Body of a worm gear that steers a robot's leg.

Datum: spindle axis, underside z = 0; x outward, away from the robot's middle.

- From below: a 45 x 65 x 8 seal, then a taper roller bearing with a 62 mm cup at z = 9 to 27.
- From above: a worm wheel, 59 mm over its tips, z = 30 to 50.
- Top, z = 65: an 80 mm round cover, which holds the spindle's upper bearing and is centred by a 59.96 mm spigot, 5 mm deep in the housing's bore; seven M5 on a 70 circle; two M4 at x = -53, y = 0 and -20.
- Worm along y at x = -37, z = 40, with 26 mm bearings out to y = ±32. Gearmotor on the face y = -40, four M4 at ±17.5; cap on y = 40, two M4 at z = 40 ±17.5.
- M8 sensor at z = 55, -77°.
- Underside: 8 mm stop pin at x = -44; limit switch, two M4 at radius 55, 165° and 195°.
- Cable clip, M4, on the back at y = -26, z = 11.
- Leg load 1.5 kN upward, 285 Nm bending; 3.9 kN at the teeth.
- Outdoors; 36 a year.

Thirty-six a year don't repay a casting pattern, and the gear centres need machining anyway, so the housing is milled from a 6061 block.

In plan it is an 80 mm circle for the spindle, extended to a square back at x = -62. This gives the worm two flat faces and leaves 12 mm of metal behind and above its bore. Two of the cover's M5 holes, at x = -31.5, y = ±15, lie over that bore. With the 15 mm of thread that the other five have, they would open into it some 12 mm down, let grease out and rain in, and let a long screw jam the worm. So these two have 8 mm of thread and end 1.9 mm short of the bore. The other five screws, M5 x 35, pass through 24 mm of flange and cover and reach 11 mm into the block; for these two the assembly's designer is asked for M5 x 30, which reach 6 mm. That is enough: the leg's 285 Nm put at most 4 x 285 / (7 x 0.07) = 2.3 kN on a screw, and 6 mm of M5 thread in 6061 holds over 8 kN. An M5 x 35 put here by mistake stops with its head some 3 mm proud, and doesn't reach the worm. One 26 mm bore runs straight through both faces, so the worm's bearings line up.

The spindle bore is stepped. Seal and lower cup enter from below, and the cup seats against a 3 mm shoulder at z = 27. The leg pushes upward, so this shoulder takes its load, and no ring or screw. The cup's seat is 0.05 mm under size, because aluminium grows more than the bearing when warm. Above the shoulder a 60 mm bore clears the wheel's tips by 0.5 mm all round. Stop pin, switch and sensor have their holes in the same block, so they keep their places relative to the spindle.

The part in CadQuery (millimetres):

```python
"""Steering housing."""

from math import cos, radians, sin, tan
import cadquery as cq


def polar(r, angle):
    return (r * cos(radians(angle)), r * sin(radians(angle)))


def circle_of(d, count, start=0):
    return [polar(d / 2, start + 360 * k / count) for k in range(count)]


def corners(x, y):
    return [(x, y), (-x, y), (-x, -y), (x, -y)]


PITCH = {3: 0.5, 4: 0.7, 5: 0.8, 6: 1, 8: 1.25, 10: 1.5, 12: 1.75}
THREAD_DEPTH = {3: 8, 4: 9.5, 5: 15, 6: 12, 8: 18, 10: 22}
PRESS, SEAT_PRESS = 0.015, 0.05  # rolling bearings: on shafts and in clamped seats; in aluminium seats that must stay tight when warm
PIN_PRESS = 0.025  # dowel pins, in holes reamed undersize
HOUSING_H = 65
HOUSING_R = 40
HOUSING_BACK = -62
LOWER_TAPER = (35, 62, 18)
STEER_SEAL = (45, 65, 8)
LOWER_TAPER_Z = 9
WHEEL_Z = 30
HOUSING_BORE, HOUSING_WAIST, CUP_BORE, SEAL_BORE = 60, 56, LOWER_TAPER[1] - SEAT_PRESS, STEER_SEAL[1] - SEAT_PRESS
WORM_X = -37
WORM_Z = 40
WORM_BEARING = (10, 26, 8)
WORM_BORE, WORM_SCREWS = WORM_BEARING[1] - PRESS, corners(17.5, 17.5)
CAP_SCREWS = circle_of(70, 7)
SHORT_THREAD = 8  # in the two cover holes over the worm's bore, which begins 12 down; they take M5 x 30
READ_ANGLE, READ_Z = -77, 55
STOP_PIN_X = -44
STOP_PIN = (8, 14)
READ_HEAD_D = 8
LIMIT_SCREWS = [polar(55, 165), polar(55, 195)]
LEAD_CLIP_SCREW = (-26, 11)
WORM_CAP_SCREWS = [(0, 17.5), (0, -17.5)]
ANCHOR_SCREWS = [(-53, 0), (-53, -20)]


def turned(profile):
    """The solid turned about z from a profile of (diameter, z)."""
    points = [(d / 2, z) for d, z in profile]
    return cq.Workplane("XZ").polyline(points).close().revolve(360, (0, 0, 0), (0, 1, 0))


def drill_point(d):
    return (d - PITCH[d]) / 2 / tan(radians(70))


def tapped(d, depth=None):
    """The room of a blind tapped hole, from z = 0 down: the thread, then three pitches of tap drill."""
    depth = depth or THREAD_DEPTH[d]
    core, end = d - PITCH[d], depth + 3 * PITCH[d]
    return turned([(d, 0), (d, -depth), (core, -depth), (core, -end), (0, -end - drill_point(d)), (0, 0)]).val()


def tapped_holes(plane, points, d, depth=None):
    tool = tapped(d, depth)
    return cq.Workplane(plane).pushPoints(points).eachpoint(lambda loc: tool.moved(loc), useLocalCoordinates=True)


MOTOR_FACE = cq.Plane((WORM_X, -HOUSING_R, WORM_Z), (1, 0, 0), (0, -1, 0))
LEAD_CLIP_AT = cq.Plane((HOUSING_BACK, *LEAD_CLIP_SCREW), (0, 1, 0), (-1, 0, 0))
WORM_CAP_FACE = cq.Plane((WORM_X, HOUSING_R, WORM_Z), (1, 0, 0), (0, 1, 0))
TOP = cq.Plane((0, 0, HOUSING_H), (1, 0, 0), (0, 0, 1))
BOTTOM = cq.Plane((0, 0, 0), (1, 0, 0), (0, 0, -1))


def make_steering_housing():
    seat = LOWER_TAPER_Z + LOWER_TAPER[2]
    housing = (
        cq.Workplane("XY")
        .moveTo(0, -HOUSING_R)
        .threePointArc((HOUSING_R, 0), (0, HOUSING_R))
        .lineTo(HOUSING_BACK, HOUSING_R)
        .lineTo(HOUSING_BACK, -HOUSING_R)
        .close()
        .extrude(HOUSING_H)
        .edges("|Z and <X")
        .fillet(2)
    )
    housing = housing.cut(turned([
        (SEAL_BORE + 1.4, 0), (SEAL_BORE, 0.7), (SEAL_BORE, LOWER_TAPER_Z),
        (CUP_BORE + 0.8, LOWER_TAPER_Z), (CUP_BORE, LOWER_TAPER_Z + 0.4), (CUP_BORE, seat),
        (HOUSING_WAIST, seat), (HOUSING_WAIST, WHEEL_Z), (HOUSING_BORE, WHEEL_Z),
        (HOUSING_BORE, HOUSING_H - 0.5), (HOUSING_BORE + 1, HOUSING_H), (0, HOUSING_H), (0, 0),
    ]))

    r = WORM_BORE / 2
    worm_bore = (
        cq.Workplane("XY", origin=(WORM_X, 0, WORM_Z))
        .polyline([
            (0, -HOUSING_R), (r + 0.5, -HOUSING_R), (r, -HOUSING_R + 0.5),
            (r, HOUSING_R - 0.5), (r + 0.5, HOUSING_R), (0, HOUSING_R),
        ])
        .close()
        .revolve(360, (0, 0, 0), (0, 1, 0))
    )
    housing = housing.cut(worm_bore)

    for plane, spots in (
        (MOTOR_FACE, WORM_SCREWS),
        (WORM_CAP_FACE, WORM_CAP_SCREWS),
        (BOTTOM, [(x, -y) for x, y in LIMIT_SCREWS]),
        (TOP, ANCHOR_SCREWS),
        (LEAD_CLIP_AT, [(0, 0)]),
    ):
        housing = housing.cut(tapped_holes(plane, spots, 4))
    for depth, spots in ((THREAD_DEPTH[5], CAP_SCREWS[:3] + CAP_SCREWS[5:]), (SHORT_THREAD, CAP_SCREWS[3:5])):
        housing = housing.cut(tapped_holes(TOP, spots, 5, depth))

    stop_pin = cq.Workplane("XY").center(STOP_PIN_X, 0).circle((STOP_PIN[0] - PIN_PRESS) / 2).extrude(STOP_PIN[1])
    read_plane = cq.Plane((0, 0, READ_Z), (0, 0, 1), (*polar(1, READ_ANGLE), 0))
    read_head = cq.Workplane(read_plane).circle(READ_HEAD_D / 2).extrude(HOUSING_R + 1)
    return housing.cut(stop_pin).cut(read_head)


result = make_steering_housing()
```
